This part closes a 350 mm round cleaning robot from above. Heights are from the floor; x and y are from the robot's centre, with the front at -y.

- Rest on six screw posts with tops at 74.5 mm, at (±80, -76), (±45, 114) and (±66, -125). The chassis floor round the tank is at 24 mm.
- Fit inside the rear wall's opening, which has a radius of 164.4 mm and lies behind y = 13.5.
- Seat a removable deck panel, 209 × 282 mm, with its top at 85 mm. Four magnets under it sit over the first four posts.
- Carry a laser unit at (0, -19): a 62 mm turning head and four screws on a 57.4 mm square. The screws go up into the 5.7 mm posts of its guard, which pass through the deck. Furniture may push it with 8 N.
- Guide a lift-out tank, 180 mm wide from y = 24 to 80, with a 90 mm neck to y = 101. Its walls lean 1°.
- Leave openings for the air ducts at the tank's front, 64 mm wide and 56 mm high, and rear, 80 mm wide and 53.5 mm high.
- Clear a bumper rim of radius 154 mm about (0, -4) that moves back 4 mm.
- Pass a 21 × 42 mm button at (0, -105), and carry its circuit board, with its top at 74 mm, by two screws at x = ±18.
- 60,000 a year.

The cover has to be deck, tank guide and turret mount at once, so I mould it in one piece of ABS, drawn vertically. The bay's walls run from the deck down to 24.5 mm, lean 1° like the tank and leave it 0.7 mm all round. At 24 mm they would meet the chassis floor just as the cups meet their posts, and walls moulded 0.2 mm too long would lift the cups; so they stop 0.5 mm above the floor. Two notches in their lower edges let the ducts reach the tank; the front one ends 0.3 mm above the duct frame and holds it down.

The panel lies in a recess with its floor at 82.6 mm, over 1.8 mm of plastic. In front the crowned deck falls to 82.2 mm, so there the recess has no edge and the panel overhangs with a gap of up to 0.4 mm under it. Six cups sink through that floor to the posts. Their screws hide under the panel, and four of the steel heads give its magnets something to hold.

In front the edge has a radius of 149 mm, which leaves the bumper its 4 mm and 1 mm to spare. A radius of 150 mm would spare only 0.06 mm, less than mouldings of this size can hold, and the rim could strike the deck. A 2 mm ledge runs out under the bumper's rim and closes the gap from below. Two small bosses beside the button's opening take its circuit board.

The part in CadQuery (millimetres):

```python
"""Top cover."""

from math import atan2, cos, hypot, sin, sqrt, tan
import cadquery as cq

WALL, DRAFT, LEAST_DRAFT = 2.0, 1.0, 0.6
CLEAR_D = 3.2  # tapping screw 2.9 x 9.5
SMALL_BOSS_D = 5.0
SMALL_PILOT_D = 1.7
SIDES = (1, -1)
BUMPER_Y = -4
REAR_START = 12.5
COVER_R, COVER_FRONT_R, LEDGE_R, LEDGE_Z, COVER_UNDER, SEAT_Z, DECK_Z = 164, 149, 160, 76, 80.8, 82.6, 85
PANEL_W, PANEL_FRONT, PANEL_REAR, PANEL_SIDE_R, PANEL_END_R, PANEL_CORNER = 209, -150, 132, 520, 146, 56
BUTTON_W = 21
BUTTON_L = 42
BUTTON_Y = -105
TURRET_Y = -19
TURRET_SCREW = 28.7
FLOOR_TOP = 24
COVER_SCREWS = [(s * x, y) for x, y in ((80, -76), (45, 114), (66, -125)) for s in SIDES]
COVER_SCREW_Z = 76.5
BOARD_T = 1.6
KEY_BOARD_Z = 72.4
KEY_SCREW_X = 18
THROAT_FRAME_W = 64
THROAT_FRAME_TOP = 56
TANK_X = 90
TANK_FRONT = 24
TANK_REAR = 80
NECK_X = 45
NECK_REAR = 101
TANK_WALL = 1.8
FLANGE_X = 40
PLENUM_TOP = 52.5
HEAD_D = 62


def level(z, x=0, y=0):
    """A horizontal workplane at height z."""
    return cq.Workplane("XY", origin=(x, y, z))


def panel_outline(z, inset=0):
    middle = (PANEL_FRONT + PANEL_REAR) / 2
    side_r, end_r, r = PANEL_SIDE_R - inset, PANEL_END_R - inset, PANEL_CORNER - inset
    # centres of the side and end arcs, from the middle of the panel
    side_c = PANEL_W / 2 - PANEL_SIDE_R
    end_c = (PANEL_REAR - PANEL_FRONT) / 2 - PANEL_END_R
    # centre of the corner arc, which touches both
    a, b, d = side_r - r, end_r - r, hypot(side_c, end_c)
    along = (d**2 + a**2 - b**2) / (2 * d)
    across = sqrt(a**2 - along**2)
    ux, uy = -side_c / d, end_c / d
    cx, cy = side_c + along * ux - across * uy, along * uy + across * ux
    side_x, side_y = side_c + (cx - side_c) * side_r / a, cy * side_r / a
    end_x, end_y = cx * end_r / b, end_c + (cy - end_c) * end_r / b
    outline = (
        level(z, y=middle)
        .moveTo(side_x, -side_y)
        .threePointArc((PANEL_W / 2 - inset, 0), (side_x, side_y))
    )
    for point in (
        (end_x, end_y),
        (-end_x, end_y),
        (-side_x, side_y),
        (-side_x, -side_y),
        (-end_x, -end_y),
        (end_x, -end_y),
        (side_x, -side_y),
    ):
        outline = outline.tangentArcPoint(point, relative=False)
    return outline.close()


def tank_outline(z, inset=0):
    x, neck, front = TANK_X - inset, NECK_X - inset, TANK_FRONT + inset
    rear, neck_rear = TANK_REAR - inset, NECK_REAR - inset
    r, side_r, inner_r = 5 - inset, 8 - inset, 4 + inset
    return (
        level(z)
        .moveTo(side_r - x, front)
        .lineTo(x - side_r, front)
        .tangentArcPoint((x, front + side_r), relative=False)
        .lineTo(x, rear - side_r)
        .tangentArcPoint((x - side_r, rear), relative=False)
        .lineTo(neck + inner_r, rear)
        .tangentArcPoint((neck, rear + inner_r), relative=False)
        .lineTo(neck, neck_rear - r)
        .tangentArcPoint((neck - r, neck_rear), relative=False)
        .lineTo(r - neck, neck_rear)
        .tangentArcPoint((-neck, neck_rear - r), relative=False)
        .lineTo(-neck, rear + inner_r)
        .tangentArcPoint((-neck - inner_r, rear), relative=False)
        .lineTo(side_r - x, rear)
        .tangentArcPoint((-x, rear - side_r), relative=False)
        .lineTo(-x, front + side_r)
        .tangentArcPoint((side_r - x, front), relative=False)
        .close()
    )


def cover_outline(z, inset=0):
    rear_r, front_r, y = COVER_R - inset, COVER_FRONT_R - inset, REAR_START + 1 + inset
    inner_r, outer_r = 6 + inset, 5 - inset
    # centres of the corner arcs, and where these touch the front and rear arcs
    inner_x = sqrt((front_r + inner_r) ** 2 - (y - inner_r - BUMPER_Y) ** 2)
    outer_x = sqrt((rear_r - outer_r) ** 2 - (y + outer_r) ** 2)
    k = front_r / (front_r + inner_r)
    front_x, front_y = inner_x * k, BUMPER_Y + (y - inner_r - BUMPER_Y) * k
    k = rear_r / (rear_r - outer_r)
    rear_x, rear_y = outer_x * k, (y + outer_r) * k
    return (
        level(z)
        .moveTo(inner_x, y)
        .lineTo(outer_x, y)
        .tangentArcPoint((rear_x, rear_y), relative=False)
        .tangentArcPoint((-rear_x, rear_y), relative=False)
        .tangentArcPoint((-outer_x, y), relative=False)
        .lineTo(-inner_x, y)
        .tangentArcPoint((-front_x, front_y), relative=False)
        .tangentArcPoint((front_x, front_y), relative=False)
        .tangentArcPoint((inner_x, y), relative=False)
        .close()
    )


slope = atan2(84 - 81.1, COVER_R + 1 - 125)
bend = 600 * tan(slope / 2)
crown = (
    cq.Workplane("XZ")
    .moveTo(0, LEDGE_Z)
    .lineTo(COVER_R + 1, LEDGE_Z)
    .lineTo(COVER_R + 1, 81.1)
    .lineTo(125 + bend * cos(slope), 84 - bend * sin(slope))
    .tangentArcPoint((125 - bend, 84), relative=False)
    .lineTo(0, 84)
    .close()
    .revolve(360, (0, 0, 0), (0, 1, 0))
)
hollow = (
    cq.Workplane("XZ")
    .polyline([(0, LEDGE_Z - 1), (COVER_R, LEDGE_Z - 1), (COVER_R, 79.2), (135, COVER_UNDER), (0, COVER_UNDER)])
    .close()
    .revolve(360, (0, 0, 0), (0, 1, 0))
)

cover = cover_outline(LEDGE_Z).extrude(DECK_Z - LEDGE_Z, taper=DRAFT).intersect(crown)

# the bumper's lip rides on this ledge
ledge_y = REAR_START + 5
ledge_x = sqrt(LEDGE_R**2 - ledge_y**2)
cover = cover.union(
    level(LEDGE_Z)
    .moveTo(-ledge_x, ledge_y)
    .threePointArc((0, -LEDGE_R), (ledge_x, ledge_y))
    .close()
    .extrude(WALL)
)
cover = cover.cut(cover_outline(LEDGE_Z, WALL).extrude(DECK_Z - LEDGE_Z, taper=DRAFT).intersect(hollow))
cover = cover.cut(panel_outline(SEAT_Z, -0.3).extrude(DECK_Z - SEAT_Z))

# bay of the tank, notched for the ducts
cover = cover.union(
    tank_outline(COVER_UNDER, -0.7 - TANK_WALL).extrude(FLOOR_TOP + 0.5 - COVER_UNDER, taper=DRAFT)
)  # clear of the chassis floor, so that the cover rests on its cups alone
cover = cover.cut(tank_outline(SEAT_Z, -0.75).extrude(FLOOR_TOP - 1 - SEAT_Z, taper=DRAFT))
cover = cover.cut(
    level(FLOOR_TOP - 1, y=TANK_FRONT)
    .rect(THROAT_FRAME_W + 9, 10)
    .extrude(THROAT_FRAME_TOP + 0.3 - (FLOOR_TOP - 1), taper=DRAFT)
)  # holds the throat's frame down
cover = cover.cut(
    level(FLOOR_TOP - 1, y=NECK_REAR)
    .rect(2 * FLANGE_X + 2, 10)
    .extrude(PLENUM_TOP + 2.5 - (FLOOR_TOP - 1), taper=DRAFT)
)

# screw cups, which also take the panel's magnets
cover = cover.union(
    level(COVER_UNDER + 0.5)
    .pushPoints(COVER_SCREWS)
    .circle(12.8 / 2)
    .extrude(COVER_SCREW_Z - WALL - (COVER_UNDER + 0.5), taper=DRAFT)
)
cover = cover.cut(
    level(SEAT_Z).pushPoints(COVER_SCREWS).circle(9.2 / 2).extrude(COVER_SCREW_Z - SEAT_Z, taper=DRAFT)
)
cover = cover.cut(level(COVER_SCREW_Z - WALL).pushPoints(COVER_SCREWS).circle(CLEAR_D / 2).extrude(WALL))

cover = cover.cut(level(COVER_UNDER, y=TURRET_Y).circle((HEAD_D + 3) / 2).extrude(SEAT_Z - COVER_UNDER))
cover = cover.cut(
    level(COVER_UNDER, y=TURRET_Y)
    .rarray(2 * TURRET_SCREW, 2 * TURRET_SCREW, 2, 2)
    .circle(6 / 2)
    .extrude(SEAT_Z - COVER_UNDER)
)
cover = cover.cut(
    level(COVER_UNDER, y=BUTTON_Y).slot2D(BUTTON_L + 0.5, BUTTON_W + 0.5, 90).extrude(SEAT_Z - COVER_UNDER)
)

key_screws = [(s * KEY_SCREW_X, BUTTON_Y) for s in SIDES]
key_boss_end = KEY_BOARD_Z + BOARD_T
cover = cover.union(
    level(COVER_UNDER)
    .pushPoints(key_screws)
    .circle(SMALL_BOSS_D / 2)
    .extrude(key_boss_end - COVER_UNDER, taper=LEAST_DRAFT)
)
cover = cover.cut(
    level(key_boss_end)
    .pushPoints(key_screws)
    .circle((SMALL_PILOT_D + 0.1) / 2)
    .extrude(6.5, taper=LEAST_DRAFT)
)

result = cover
```
